This post joins a grooming table's right leg frame to its hinge, two to a table, 40,000 a year. Take the axis of the frame's 25 mm round crossbar as datum: the post is welded square onto it. A hinge rivet crosses the post 385 mm above the datum and a brace rivet 143 mm above, both with 6 mm shoulders parallel to the crossbar. The parts on either side leave 25 mm for the post. The table's underside is 22 mm above the hinge, and the post must swing 90° beneath it with a 1.6 mm plastic cap on its end. Its design load is 785 N downward, and 38 N along the table, applied at the floor 342 mm below the datum.

Round steel tube, 25 mm across, fills the width between the neighbours and welds to the crossbar. I use S235 with a 1 mm wall.

Bending is greatest at the brace rivet: 38 N x 485 mm = 18 N m, or about 42 MPa. The rivet holes run parallel to the crossbar, so for this load they lie on the neutral axis and cost almost no strength. The hinge rivet presses on the 1 mm wall with about 150 MPa at full load, which the steel bears.

The tube ends 12 mm above the hinge. With its cap, the corner sweeps a radius of 18.5 mm and clears the table's underside by 3.5 mm.

Below, it is coped to a 12.5 mm radius to sit on the crossbar. The cope's points are cut off 5 mm above the datum, as they would otherwise run out to a feather edge that burns away in welding. Both 6.4 mm holes are drilled in one jig, which keeps their spacing true.

CAD program (CadQuery, mm):

```python
"""Long upright."""

import cadquery as cq

TOP_Z = 770
LIP_T = 2
BOARD_T, MAT_T = 18, 1
MAT_Z = TOP_Z - LIP_T
BOARD_Z = MAT_Z - MAT_T - BOARD_T
TUBE_D = 25
TUBE_WALL = 1
BOW_Z = 342
SHORT_EAR = 22
UPRIGHT_TOP, COPE_TRIM = 12, 5  # tube ends above the hinge and above the crossbar's axis
PIVOT_HOLE = 6.4
BRACE_DROP = 242
ear = SHORT_EAR

hinge = BOARD_Z - ear - BOW_Z
tube = (
    cq.Workplane("XY")
    .workplane(offset=COPE_TRIM)
    .circle(TUBE_D / 2)
    .circle(TUBE_D / 2 - TUBE_WALL)
    .extrude(hinge + UPRIGHT_TOP - COPE_TRIM)
)
cope = cq.Workplane("XZ").circle(TUBE_D / 2).extrude(TUBE_D, both=True)
pivots = (
    cq.Workplane("XZ")
    .pushPoints([(0, hinge), (0, hinge - BRACE_DROP)])
    .circle(PIVOT_HOLE / 2)
    .extrude(TUBE_D, both=True)
)

result = tube.cut(cope).cut(pivots)
```
